Body of a plug-on line terminator, pulled off by finger and thumb with under 20 N of squeeze, and holding against a 22 N pull. Datum: x = 0 at the cable connector's shoulder; z across the poles.

That connector has a nose 3.5 x 5.7, 8 long, with a key 1.4 wide standing 0.8 proud of its +y face. Beside the nose are channels 3.8 wide, z ±(2.85 to 4.55), 4.3 deep, widening to z ±5.2 behind ledges at x -1.5.

Two pins go in from behind at z 1.57 and -0.97: 0.64 thick, 0.8 wide, barbs 1.15 wide, shoulder at x 11.8. They reach x 3.5. A resistor, 1.9 x 3.6, is soldered to them afterwards, within x 14.5 to 22.7.

A bonded cap slides on from behind. Its pocket is 5.2 x 10.5, from x 11 to 24.55, with a catch window in its -y wall at x 17.9 to 20.1, z -1.5.

All must pass a 20 mm hole. UL 94 V-0; 10,000 a year.

I mould shroud, latch arms and resistor chamber as one piece of PA6 V0, parted flat through the arms so they need no slides.

Each arm is an arch, 1.6 mm thick and 5.1 mm wide, ending in a hook with 0.5 mm of catch. As a straight beam it strains 1.5 × 1.6 × 0.5 / 10.25² = 1.1% on release. A rib under it meets the shroud at about 1 mm, so it can't be overbent. The arms span 16.6 mm, a diagonal of 17.4 mm in the 20 mm hole. Release force is to be tested.

The pins press into slots 0.85 mm wide, where the barbs bite. The spigot behind has 0.7 mm walls and a hatch, 9.5 x 7 mm, for laying in and soldering the resistor. Its last 1 mm stays a closed ring, which stiffens it for the cap. A 0.4 mm nub catches the cap's window.

CAD program (CadQuery, mm):

```python
"""Terminator housing."""

import math

import cadquery as cq

DRAFT, PLAY, SNAP_PLAY = 0.5, 0.05, 0.2
PITCH, POST, POST_OFFSET = 2.54, 0.64, 0.3
BODY_R = 0.6
SNOUT_L = 8
SNOUT_T = 3.5
SNOUT_H = 5.7
KEY_W = 1.4
LEDGE_Z = 4.55
COLLAR_X = 2.5
COLLAR_H = 7.1
CAP_X = 11
ARCH_X = 8.2
ARCH_Z = 8.3
ARCH_R = 4.1
ARM_T = 1.6
STEP_X = 0.3
STEP_T = 1.5
RIB_X, RIB_T, RIB_GAP = 2.8, 1, 0.55
TONGUE_X = -3.4
TONGUE_T = 0.85
TONGUE_TIP = 0.55
TONGUE_W = 3.4
HOOK_X = -1.65
HOOK_L = 0.5
CATCH = 0.5
SPIGOT_X, SPIGOT_T, SPIGOT_H, SPIGOT_WALL, SEAT_X, NUB_H = 24.5, 5.1, 10.4, 0.7, 11.8, 0.4
HATCH_X = 14
HATCH_L = 9.5
HATCH_H = 7
WINDOW_X = 19
WINDOW_Z = -1.5
WINDOW_L = 2.2
WINDOW_H = 2
SEAT_W = 0.85
POLES = (PITCH / 2, -PITCH / 2)
POSTS = [z + POST_OFFSET for z in POLES]

crown, tongue = ARCH_Z - ARM_T / 2, LEDGE_Z - 2 * PLAY

# Arched latch arm, bent down to its foot on the shroud
foot_x, foot_z = CAP_X - ARM_T / 2, COLLAR_H / 2
bend = math.atan2(crown - foot_z, foot_x - ARCH_X)
miter = ARM_T / 2 * math.tan(bend / 2)
dx, dz = ARM_T / 2 * math.sin(bend), ARM_T / 2 * math.cos(bend)
arm = (
    cq.Workplane("XZ", origin=(0, SPIGOT_T / 2, 0))
    .polyline([
        (STEP_X, ARCH_Z),
        (ARCH_X + miter, ARCH_Z),
        (foot_x + dx, foot_z + dz),
        (foot_x - dx, foot_z - dz),
        (ARCH_X - miter, ARCH_Z - ARM_T),
        (STEP_X, ARCH_Z - ARM_T),
    ])
    .close()
    .extrude(SPIGOT_T)
    .edges(cq.selectors.NearestToPointSelector((ARCH_X + miter, 0, ARCH_Z)))
    .fillet(ARCH_R + ARM_T)
    .edges(cq.selectors.NearestToPointSelector((ARCH_X - miter, 0, ARCH_Z - ARM_T)))
    .fillet(ARCH_R)
)

# a rib meets the shroud just past the release, before the arm can take a set
rib = (
    cq.Workplane("XY", origin=(RIB_X, 0, COLLAR_H / 2 + RIB_GAP))
    .box(RIB_T, SPIGOT_T, crown - COLLAR_H / 2 - RIB_GAP, centered=(False, True, False))
)

# step, tongue and hook
latch = (
    cq.Workplane("XZ", origin=(0, TONGUE_W / 2, 0))
    .polyline([
        (STEP_X, crown),
        (STEP_X, tongue),
        (HOOK_X, tongue),
        (HOOK_X, LEDGE_Z + CATCH),
        (HOOK_X - HOOK_L, LEDGE_Z + CATCH),
        (TONGUE_X, tongue - PLAY),
        (TONGUE_X, tongue - TONGUE_TIP),
        (STEP_X, tongue - TONGUE_T),
        (STEP_X + STEP_T, tongue - TONGUE_T),
        (STEP_X + STEP_T, crown),
    ])
    .close()
    .extrude(TONGUE_W)
)

# shroud with an arched latch arm on each edge
body = (
    cq.Workplane("XZ", origin=(0, SPIGOT_T / 2, 0))
    .polyline([
        (COLLAR_X, 0),
        (CAP_X, 0),
        (CAP_X, COLLAR_H / 2 + ARM_T / 2),
        (CAP_X - ARM_T / 2, COLLAR_H / 2 + ARM_T / 2),
        (CAP_X - ARM_T / 2, COLLAR_H / 2),
        (COLLAR_X, COLLAR_H / 2),
    ])
    .close()
    .extrude(SPIGOT_T)
    .union(arm)
    .edges(cq.selectors.NearestToPointSelector((CAP_X - ARM_T, 0, COLLAR_H / 2)))
    .fillet(ARM_T / 4)
    .union(rib)
    .union(latch)
)
body = body.mirror("XY", union=True)

# spigot with a closed collar, on which the cap is bonded, and its nub
spigot = (
    cq.Workplane("YZ", origin=(CAP_X, 0, 0))
    .rect(SPIGOT_T, SPIGOT_H)
    .extrude(SPIGOT_X - CAP_X)
    .edges("|X")
    .fillet(BODY_R)
)
nub_x = WINDOW_X - WINDOW_L / 2 + SNAP_PLAY
nub = (
    cq.Workplane("XY", origin=(0, 0, WINDOW_Z))
    .polyline([(nub_x, -SPIGOT_T / 2), (nub_x, -SPIGOT_T / 2 - NUB_H), (WINDOW_X, -SPIGOT_T / 2)])
    .close()
    .extrude(WINDOW_H / 2 - 2 * PLAY, both=True)
)
body = body.union(spigot).union(nub)

# Shroud, keyway, the resistor's pocket, the hatch through which it is laid in and soldered, and the pin seats
shroud = (
    cq.Workplane("YZ", origin=(COLLAR_X, 0, 0))
    .rect(SNOUT_T + 3 * PLAY, SNOUT_H + 3 * PLAY)
    .extrude(SNOUT_L - COLLAR_X, taper=DRAFT)
)
keyway = (
    cq.Workplane("XY", origin=(COLLAR_X, 0, 0))
    .box(SNOUT_L - COLLAR_X, SPIGOT_T, KEY_W + 2 * SNAP_PLAY, centered=(False, False, True))
)
pocket_mouth = (
    cq.Sketch()
    .rect(SPIGOT_H - 2 * SPIGOT_WALL, SPIGOT_T - 2 * SPIGOT_WALL)
    .vertices()
    .fillet(BODY_R)
)
resistor_pocket = (
    cq.Workplane("ZY", origin=(SPIGOT_X, 0, 0))
    .placeSketch(pocket_mouth)
    .extrude(SPIGOT_X - SEAT_X, taper=DRAFT)
)
hatch = (
    cq.Workplane("XY", origin=(HATCH_X, 0, 0))
    .box(HATCH_L, SPIGOT_T, HATCH_H, centered=(False, False, True))
)
recesses = (
    cq.Workplane("XY", origin=((SNOUT_L + SEAT_X) / 2, 0, 0))
    .rarray(1, SPIGOT_T, 1, 2)
    .box(SEAT_X - SNOUT_L - 2 * SPIGOT_WALL, SPIGOT_T - POST - 2 * SPIGOT_WALL, SNOUT_H)
)
pin_seats = (
    cq.Workplane("YZ", origin=(SNOUT_L, 0, 0))
    .pushPoints([(0, z) for z in POSTS])
    .rect(POST, SEAT_W)
    .extrude(SEAT_X - SNOUT_L)
)

result = (
    body.cut(shroud)
    .cut(resistor_pocket)
    .cut(keyway)
    .cut(hatch)
    .cut(recesses)
    .cut(pin_seats)
)
```
